In a cable stripper's second roller pair, the lower shaft slits the underside of thick cable and squeezes thin wire against a 75.5 mm roller, 76 mm above it. Measured from the middle between its 6205 bearings, centred at ±235 mm, it carries five 3 mm blades of 30 mm bore between 50 and 180 mm, in a stack with spacers from 38.5 to 200.5 mm, which two KM6 nuts, 7 mm thick each, clamp; wire passes between 38.5 and -212 mm. A gear and a sprocket of 25 mm bore fill -255 to -322 mm, where a chain pulls 2.4 kN at -311 mm, and 10.4 kN in a jam; the gear drives the roller above, whose teeth push it the same way at -267 mm with 1.2 kN, and 5 kN in a jam; a sheet 250 mm out limits the other end. Fitters change the blades with hand tools and a puller, in a dusty, unheated shed. Plan for 500 shafts a year.

Squeezing and slitting share one shaft, so I turn a barrel and a blade arbor in one piece. The barrel is 75.5 mm in diameter, which leaves 0.5 mm to the roller above. It is knurled to grip the wire and induction hardened. Its end face at 38.5 mm backs the blade stack.

The arbor is ground to 29.98 mm for the 30 mm bores and ends in an M30 x 1.5 thread for the nuts. Beyond it the bearing seat is only 25 mm, so blades slide off over it. The shaft steps down at 219.5 mm, 8 mm before the bearing. That leaves room for a loose ring as the bearing's shoulder, behind which a puller can grip. A circlip groove holds the bearing outside, and the shaft ends at 247 mm, clear of the sheet.

The chain's end is the weak spot. The gear's load adds to the chain's. Running, (2,400 x 76 + 1,200 x 32) / 1,426 mm³ = 155 N/mm² at the 24.4 mm relief; a jam makes it about 670. That calls for toughened 42CrMo4, as C45 would bend. In 80 mm bar it yields at 650, so the worst jam just strains the relief's skin; the whole round section gives way only at 1.7 times that load. One 63 mm keyway serves both wheels.

The model, in build123d:

```python
"""Lower blade shaft."""

import math
from build123d import *

CHAMFER = 1
SMALL_CHAMFER = 0.5
HOUSING_Y = 235
BEARING_BORE = 25
BEARING_W = 15
SHOULDER_Y, SEAT_END_Y, BARREL_Y = HOUSING_Y - BEARING_W / 2, HOUSING_Y + BEARING_W / 2, 212
JOURNAL_D = 25.01
STUB_D = 24.98
ARBOR_D = 30
ARBOR_PLAY = 0.02
NECK_D = 32
NECK_R = 2
RELIEF_R, RELIEF_DEPTH, CENTRE_D, CENTRE_ANGLE = 1, 0.3, 6.3, 60  # grinding reliefs and centre holes
CIRCLIP_GROOVE, CIRCLIP_SLOT = 23.9, 1.3  # DIN 471 25 x 1.2
INFEED_D = 84
OUTFEED_D = 75.5
KNURL_Y = 38.5
STACK_NUT_Y = 200.5
STACK_THREAD_Y = STACK_NUT_Y - 3
STACK_END_Y = 219.5
THREAD_RELIEF_D, THREAD_RELIEF_W = 27.7, 5  # DIN 76
KEY_W = 8
KEY_H = 7
KEY_DEPTH = 4
KEYWAY_R = 0.5
SHORT_KEY, KEY_L, LONG_KEY = 32, 40, 63
FREE_END, GEAR_END, CHAIN_END, PULLEY_END = 247, 293, 324, 311  # shaft ends
GEAR_KEY_Y, CHAIN_KEY_Y, PULLEY_KEY_Y = 274, 290, 287
KEYWAYS = {GEAR_END: (GEAR_KEY_Y, SHORT_KEY), CHAIN_END: (CHAIN_KEY_Y, LONG_KEY), PULLEY_END: (PULLEY_KEY_Y, KEY_L)}
X = Vector(1, 0, 0)
Z = Vector(0, 0, 1)
SIDES = (-1, 1)


def step(d, near, far, edge=0):
    """Half section of one diameter of a shaft, with chamfered edges."""
    with BuildSketch(mode=Mode.PRIVATE) as half:
        with Locations((0, near)):
            Rectangle(d / 2, far - near, align=Align.MIN)
        if edge:
            chamfer(half.vertices().group_by(Axis.X)[-1], edge)
    return half.sketch


def round_groove(root, y, width):
    with BuildSketch(mode=Mode.PRIVATE) as groove:
        with Locations((root, y)):
            SlotOverall(INFEED_D, width, align=(Align.MIN, Align.CENTER))
    return groove.sketch


def relief(d, shoulder, side):
    """The grinding wheel's run-out, on that side of a shoulder."""
    return round_groove(d / 2 - RELIEF_DEPTH, shoulder + side * RELIEF_R, 2 * RELIEF_R)


def keyway(y, length, d=BEARING_BORE):
    with BuildPart(mode=Mode.PRIVATE) as slot:
        with BuildSketch(Plane((d / 2 - KEY_DEPTH, 0, y), x_dir=Z, z_dir=X)):
            SlotOverall(length, KEY_W)
        extrude(amount=KEY_H)
        fillet(slot.faces().sort_by(Axis.X)[0].edges(), KEYWAY_R)
    return slot.part


def arbor_body(d, near, far):
    """A collar or barrel of diameter d backs the stack; arbor and thread follow it."""
    with BuildPart(mode=Mode.PRIVATE) as body:
        with BuildSketch(Plane.XZ):
            add(step(NECK_D, -SHOULDER_Y, far, SMALL_CHAMFER))
            add(step(d, near, far, SMALL_CHAMFER))
            add(step(ARBOR_D - ARBOR_PLAY, far, STACK_THREAD_Y - CHAMFER))
            add(step(ARBOR_D, STACK_THREAD_Y - CHAMFER, STACK_END_Y, CHAMFER))
            add(relief(ARBOR_D, far, 1), mode=Mode.SUBTRACT)
            with Locations((THREAD_RELIEF_D / 2, STACK_THREAD_Y)):
                RectangleRounded(ARBOR_D, THREAD_RELIEF_W, RELIEF_R, align=(Align.MIN, Align.MAX), mode=Mode.SUBTRACT)
        revolve(axis=Axis.Z)
        fillet(body.edges().filter_by(GeomType.CIRCLE).sort_by_distance((NECK_D / 2, 0, near))[0], NECK_R)
    return body.part


body = arbor_body(OUTFEED_D, -BARREL_Y, KNURL_Y)
ends = (CHAIN_END, FREE_END)
far_shoulder = STACK_END_Y

cone = CENTRE_D / 2 / math.tan(math.radians(CENTRE_ANGLE / 2))
with BuildPart() as bar:
    with BuildSketch(Plane.XZ):
        add(step(STUB_D, -ends[0], ends[1], CHAMFER))
        add(step(JOURNAL_D, -SEAT_END_Y, SEAT_END_Y))
    revolve(axis=Axis.Z)
    add(body)
    with BuildSketch(Plane.XZ):
        for s, end, shoulder in zip(SIDES, ends, (SHOULDER_Y, far_shoulder)):
            add(relief(BEARING_BORE, s * shoulder, s))
            Polygon(*[(0, s * end), (0, s * (end - cone)), (CENTRE_D / 2, s * end)][::s], align=None)
        if ends[1] == FREE_END:
            with Locations((CIRCLIP_GROOVE / 2, SEAT_END_Y)):
                Rectangle(CHAMFER, CIRCLIP_SLOT, align=Align.MIN)
    revolve(axis=Axis.Z, mode=Mode.SUBTRACT)
    for s, end in zip(SIDES, ends):
        if end in KEYWAYS:
            y, length = KEYWAYS[end]
            add(keyway(s * y, length), mode=Mode.SUBTRACT)

result = bar.part
```
